- Job: joins the tops of the two moving mast columns of a stacker. Two lift rods push it up from below, and two chain pulleys hang under it.
- Datum: the midpoint between the rod axes; x forward, y sideways.
- Rods: 35 mm in diameter, at y = ±349, each held by an M10 screw from above. Each pushes with 11.4 kN.
- Columns: x from -43 to 53, y from ±244 to ±283.
- Pulley lugs: 12.7 mm plates centred on y = ±181 and ±236, x from 14 to 70. Each pulley pulls down with 10.8 kN at y = ±212.
- Two guide-pad carriers stand upright against a rear edge at x = -61, y from ±254 to ±340.
- The truck is lifted by an eye below, at x = 94, y = 0; its sling must hang plumb.
- 100 a year, indoors.

Rods and pulleys bend this part like a beam: 10.8 kN × 137 mm is about 1.5 kN·m across the middle. One thick plate takes it and gives every neighbour a flat face, so I have it plasma-cut from 31.75 mm S355 and drilled for the rod screws.

The outline follows the interfaces. It reaches y = ±374 to cover the rods, runs back to x = -61 for the pad carriers, and forward to x = 93 over the lugs.

The sling would foul that front edge, so a notch goes back to x = 48. This leaves the narrowest section, 70 mm wide, where the bending is full: 1.48 million N·mm / (70 × 31.75² / 6) = 126 MPa, before the columns help. The notch's two inner corners are rounded to 25 mm, because a sharp corner there would raise the stress.

CAD program (build123d, mm):

```python
"""Top tie. Here x = 0 lies 122 mm behind the midpoint between the rod axes."""

from build123d import *

T32 = 31.75
CLEAR = {3: 3.4, 4: 4.5, 5: 5.5, 6: 6.6, 8: 9, 10: 11, 12: 13.5, 16: 17.5}  # ISO 273 medium
SIDES = (-1, 1)  # right, left
MAST_X = 127
OUTER_DEPTH = 114.3
PAD_T = 7.938
GUSSET_X = MAST_X - OUTER_DEPTH / 2 - PAD_T - 1
TOP_TIE = [(170, 45), (215, 70), (215, 150), (205, 265), (150, 374), (100, 374), (GUSSET_X, 340), (GUSSET_X, 240), (100, 200)]  # the left half, in plan; a sling hangs plumb in its notch
NOTCH_R = 25  # of that notch's corners, where the tie bends most
CYLINDER_X = 122
CYLINDER_Y = 349
CUT = Mode.SUBTRACT


def outline(points, mode=Mode.ADD):
    turn = sum(a[0] * b[1] - a[1] * b[0] for a, b in zip(points, [*points[1:], points[0]]))
    return Polygon(*(points if turn > 0 else points[::-1]), align=None, mode=mode)


def holes(d, points):
    with Locations(*points):
        Circle(d / 2, mode=CUT)


with BuildPart() as tie:
    with BuildSketch() as flat:
        outline([*TOP_TIE, *((x, -y) for x, y in reversed(TOP_TIE))])
        fillet(flat.vertices().sort_by_distance((TOP_TIE[0][0], 0, 0))[:2], NOTCH_R)
        holes(CLEAR[10], [(CYLINDER_X, s * CYLINDER_Y) for s in SIDES])
    extrude(amount=T32)

result = tie.part
```
